- Gives a motor-driven carriage its grip along a 1500 mm aluminium beam, and carries the carriage's end stops.
- Datum: the beam's front face, at the middle of its length.
- The mating pinion has 20 teeth, module 1.5, 20° pressure angle, and is 18 mm wide. Its axis runs 33.5 mm off the face, from 579 mm on one side of the middle to 421 mm on the other.
- The seat on the beam is a strip 15 mm wide. Blind threads there can be 9 mm deep.
- The carriage's sides must stop at 624 mm each side of the middle. Their edges begin 22 mm off the face.
- Force along the beam: 400 N in use, 700 N at a stall.
- Gouging dust and spatter; wiped, lightly oiled.
- 100 a year.

The pinion's 15 mm pitch radius leaves the pitch line 18.5 mm above the beam. With a 1.5 mm addendum the bar is 20 mm high, and it fills the 15 mm strip. I cut the teeth in bright C45 bar and blacken it.

The stops decide the length. An M6 screw with a 10 mm head at ±629 mm meets the carriage at 624 mm, and on top of a 20 mm bar the head overlaps the carriage's edge. So the bar is 1300 mm long, with a tapped hole 21 mm from each end.

Eight M4 screws hold it, 165 mm apart. Their 7.5 mm counterbores go down to 9 mm above the foot, so the heads lie below the tooth roots. The spacing is 35 whole pitches and each hole is centred on a tooth. At 3 kN a screw and friction of 0.15, they hold 3.6 kN against the 700 N stall.

The model, in build123d:

```python
"""Beam rack."""

from math import pi, radians, tan
from build123d import *

Z = Vector(0, 0, 1)
CUT = Mode.SUBTRACT
CLEAR = {3: 3.4, 4: 4.5, 5: 5.5, 6: 6.6, 8: 9, 12: 13}


def both(size):
    return -size, size


MODULE = 1.5
TOOTH_PITCH = pi * MODULE
RACK_W = 15
RACK_H = 20
RACK_SEAT = 9
RACK_BORE = 7.5
BEAM_RACK_L, BEAM_RACK_SCREWS = 1300, [(k + 0.5) * 35 * TOOTH_PITCH for k in range(-4, 4)]  # each through a tooth
X_TRAVEL = 1000
CARRIAGE_W = 248
STOP_HEAD = 10
BEAM_STOP_X = (X_TRAVEL + CARRIAGE_W + STOP_HEAD) / 2


def on(at, way, x=None):
    return Location(Plane(Vector(at), x_dir=x, z_dir=way))


def block(xs, ys, zs, mode=Mode.ADD):
    with Locations(tuple(sum(span) / 2 for span in (xs, ys, zs))):
        Box(*(abs(b - a) for a, b in (xs, ys, zs)), mode=mode)


def rounds(points, way, d, length, mode=Mode.ADD):
    with Locations(*[on(p, way) for p in points]):
        Cylinder(d / 2, length, align=(Align.CENTER, Align.CENTER, Align.MIN), mode=mode)


def holes(points, way, d, depth):
    rounds(points, way, d, depth, CUT)


def outline(points, plane=Plane.XY):
    """A face within corners (u, v), or (u, v, radius) where one is round."""
    with BuildSketch(plane) as sketch:
        Polygon(*[p[:2] for p in points], align=None)
        for u, v, radius in (p for p in points if len(p) == 3):
            fillet(sketch.vertices().sort_by_distance((u, v, 0))[0], radius)
    return sketch.sketch


def prism(points, plane, span, mode=Mode.ADD):
    extrude(outline(points, plane.offset(span[0])), span[1] - span[0], dir=plane.z_dir, mode=mode)


length = BEAM_RACK_L
screws = BEAM_RACK_SCREWS
stops = both(BEAM_STOP_X)

line, slope = RACK_H - MODULE, tan(radians(20))
gap = [(-TOOTH_PITCH / 4 - MODULE * slope, RACK_H), (-TOOTH_PITCH / 4 + 1.25 * MODULE * slope, line - 1.25 * MODULE)]
count = int(length / 2 / TOOTH_PITCH + 1)
teeth = [(k * TOOTH_PITCH + x, z) for k in range(-count, count + 1) for x, z in (*gap, *[(-x, z) for x, z in reversed(gap)])]
with BuildPart() as rack:
    prism([(teeth[0][0], 0), *teeth, (teeth[-1][0], 0)], Plane.XZ, both(RACK_W / 2))
    block(both(length / 2), both(RACK_W), (-1, RACK_H + 1), Mode.INTERSECT)
    holes([(x, 0, 0) for x in screws], Z, CLEAR[4], RACK_H)
    holes([(x, 0, RACK_SEAT) for x in screws], Z, RACK_BORE, RACK_H)
    if stops:
        holes([(x, 0, 0) for x in stops], Z, 6, RACK_H)

result = rack.part
```
